Cover for the starboard side light of a small boat. Six LEDs shine outboard through a slot in the deck's rounded shoulder; the cover colours their light green and keeps water out.
- Datum: the centre of an arc of radius 275 in plan, which the shoulder follows.
- Slot: 7 wide on radius 274.5 and 84 long. It starts at the deck's flat top and runs down the sloping side.
- Two M3 screws, upright, on radius 266 and 8.5 degrees to each side of the middle. They also hold the light bar under the deck.
- The cover is bedded in sealant on the deck's surface.
- Spray, sun, and ropes dragged across it.
- 150 a year.

The cover must lie on a surface that is curved in plan and bends over an edge, and it must pass light. Tinted resin, printed standing on its end, gives that shape without a mould, which 150 a year would hardly repay.

It is a skin 2 mm proud of the deck, shaped from the deck's own surface, so the sealant bed stays thin and even. In plan it is about 126 mm long, which gives some 20 mm of lap past each end of the slot. Inboard it reaches to radius 260, 11 mm past the slot's edge, which makes room for both screws on the flat top. Outboard it runs 10 to 12 mm down the shoulder.

The rim is bevelled all round: it rises from the deck at about 45 degrees, and at some 60 by the tips, so a dragged rope rides over it. Ends that leaned outward would overhang the deck by about 2 mm at the tips, and a lower edge cut level by over 1 mm, and a rope would catch under them. The bevel is some 2 mm wide, which leaves the screws' heads, 5.7 mm across, a flat seat 1 mm clear of it. It runs out to a thin edge at the deck, so the sealant that squeezes out is smoothed along that edge to back it. The screw holes are 3.4 mm.

CAD program (CadQuery, mm):

```python
"""Starboard lens, drawn in the boat's frame: x forward from the transom, y to port, z up from the keel.

The datum, the centre of the light's arc, lies at x = 665.9, y = 42.7; the deck's flat top is at z = 273.
"""

import math
import cadquery as cq

SIDES = (1, -1)  # port, starboard
CLEAR = {3: 3.4, 4: 4.5, 5: 5.5, 6: 6.6}  # ISO 273 medium
WALL, DRAFT, TRIM = 2, 1.2, 4  # TRIM: how far a mould stands past its shell's rim
RAIL_Z = 164
RAIL_HEIGHT = 21
LIP_INSET = WALL + 1.5
SKIRT_AFT, SHOULDER_R = -LIP_INSET, 6
SHEER_START, SHEER_HEADING, SHEER_STRAIGHT, SHEER_LAND = 264.3, 0.7, 451, 8
SHEER_ARCS = ((2900, 4.7), (630, 11), (240, 25), (390, 17))  # radius, degrees
DECK_Z = 273
SHOULDER_Z = 276
SHOULDER = ((-12, 248), (150, 251), (305, 252), (450, 250), (593, 245), (689, 234), (762, 213), (820, 180), (864, 143), (890, 109), (908, 72), (918, 36), (922, 6))
LIGHT_TIPS, LIGHT_R, LIGHT_DEPTH, LIGHT_FLOOR, LIGHT_INSET, LIGHT_SPREAD = ((762, 215), (866, 146)), 275, 15, 262, 9, 8.5
LENS_THICK = 2  # the lens stands proud of the deck by its thickness

UP = cq.Vector(0, 0, 1)


def tan(degrees):
    return math.tan(math.radians(degrees))


def sin(degrees):
    return math.sin(math.radians(degrees))


def cos(degrees):
    return math.cos(math.radians(degrees))


def mitre(first, second, wall):
    """How a crease between two faces with these inward normals moves when both go in by wall."""
    return (first + second) * (wall / (1 + first.dot(second)))


def polar(radius, degrees):
    return radius * cos(degrees), radius * sin(degrees)


def sheer():
    """The port edge of the deck's skirt in plan; it runs on past both ends."""
    heading = SHEER_HEADING
    line = (
        cq.Workplane("XY")
        .moveTo(SKIRT_AFT - 10 * cos(heading), SHEER_START - 10 * sin(heading))
        .polarLine(10 + SHEER_STRAIGHT, heading)
    )
    for radius, turn in SHEER_ARCS:
        after = heading - turn
        line = line.tangentArcPoint(
            (radius * (sin(heading) - sin(after)), radius * (cos(after) - cos(heading))), relative=True
        ).polarLine(SHEER_LAND if (radius, turn) != SHEER_ARCS[-1] else 105, after)
        heading = after
    return line.wire().val()


def shoulders(wall):
    """The deck's skirt and its sloping sides, ruled from the sheer up to the shoulder line."""
    edge = sheer()
    shoulder = cq.Edge.makeSpline([cq.Vector(x, y, SHOULDER_Z) for x, y in SHOULDER])
    spots = [k / 60 for k in range(61)]
    foot, knee, top = [], [], []
    for t in spots:
        along = edge.tangentAt(t)
        skirt = along.cross(UP)
        upward = UP + skirt * tan(DRAFT)
        low, high = edge.positionAt(t) + UP * RAIL_Z + upward * RAIL_HEIGHT, shoulder.positionAt(t)
        rise = high - low
        slope = along.cross(rise).normalized()
        crown = shoulder.tangentAt(t).cross(rise).normalized() * wall
        foot.append(low + skirt * wall - upward * (RAIL_HEIGHT + TRIM + wall))
        knee.append(low + mitre(skirt, slope, wall))
        top.append(high + crown - rise * (crown.z / rise.z))
    wires = []
    for points in (foot, knee, top):
        port = cq.Edge.makeSpline(points, parameters=spots)
        starboard = port.mirror("XZ")
        wires.append(
            cq.Wire.assembleEdges(
                [
                    port,
                    cq.Edge.makeLine(port.endPoint(), starboard.endPoint()),
                    starboard,
                    cq.Edge.makeLine(starboard.startPoint(), port.startPoint()),
                ]
            )
        )
    return cq.Workplane(obj=cq.Solid.makeLoft(wires, True))


def light_place():
    """The centre of the arc that the port light lies on, with x toward the light's middle; and half of its chord."""
    aft, fore = (cq.Vector(*tip, 0) for tip in LIGHT_TIPS)
    out, half = UP.cross(fore - aft).normalized(), (fore - aft).Length / 2
    centre = (aft + fore) * 0.5 - out * math.sqrt(LIGHT_R**2 - half**2)
    return cq.Plane(origin=centre, xDir=out, normal=UP), half


def deck_under_light():
    """The deck's plain outer form around the port light: level top, rounded shoulder and sloping side."""
    place, half = light_place()
    bottom = LIGHT_FLOOR - 20
    block = (
        cq.Workplane(place)
        .workplane(offset=bottom)
        .center(LIGHT_R - LIGHT_DEPTH, 0)
        .rect(120, 2 * half + 60)
        .extrude(DECK_Z - bottom)
    )
    return shoulders(0).intersect(block).faces(">Z").edges("not %LINE").fillet(SHOULDER_R)


def make_port_lens():
    place, half = light_place()
    tip, top = math.sqrt(LIGHT_R**2 - half**2), DECK_Z + LENS_THICK
    # Both long edges are bevelled: they meet the deck near the radii back and front, and lean in over the lens; foot lies inside the deck
    back, front, foot = LIGHT_R - LIGHT_DEPTH, LIGHT_R + 6, LIGHT_FLOOR - 4
    lens = (
        cq.Workplane("XZ")
        .polyline(
            [
                (back + foot - DECK_Z, foot),
                (front + (foot - LIGHT_FLOOR) / 4, foot),
                (front + (top - LIGHT_FLOOR) / 4, top),
                (back + top - DECK_Z, top),
            ]
        )
        .close()
        .revolve(40, (0, 0, 0), (0, 1, 0))
        .rotate((0, 0, 0), (0, 0, 1), -20)
    )
    for side in SIDES:
        for way in ((0.55, -side * 0.85, -1.2), (-1, -side, 0)):  # the end's bevel on the flat top, and on the shoulder
            end = cq.Plane(origin=(tip, side * half, DECK_Z), normal=way)
            lens = lens.intersect(cq.Workplane(end).rect(600, 600).extrude(400))
    screws = (
        cq.Workplane("XY", origin=(0, 0, foot - 1))
        .pushPoints([polar(LIGHT_R - LIGHT_INSET, angle) for angle in (-LIGHT_SPREAD, LIGHT_SPREAD)])
        .circle(CLEAR[3] / 2)
        .extrude(top - foot + 2)
    )
    lens = lens.cut(screws)
    return (
        cq.Workplane(obj=lens.val().moved(place.location))
        .intersect(shoulders(-LENS_THICK))
        .cut(deck_under_light())
    )


result = make_port_lens().mirror("XZ")
```
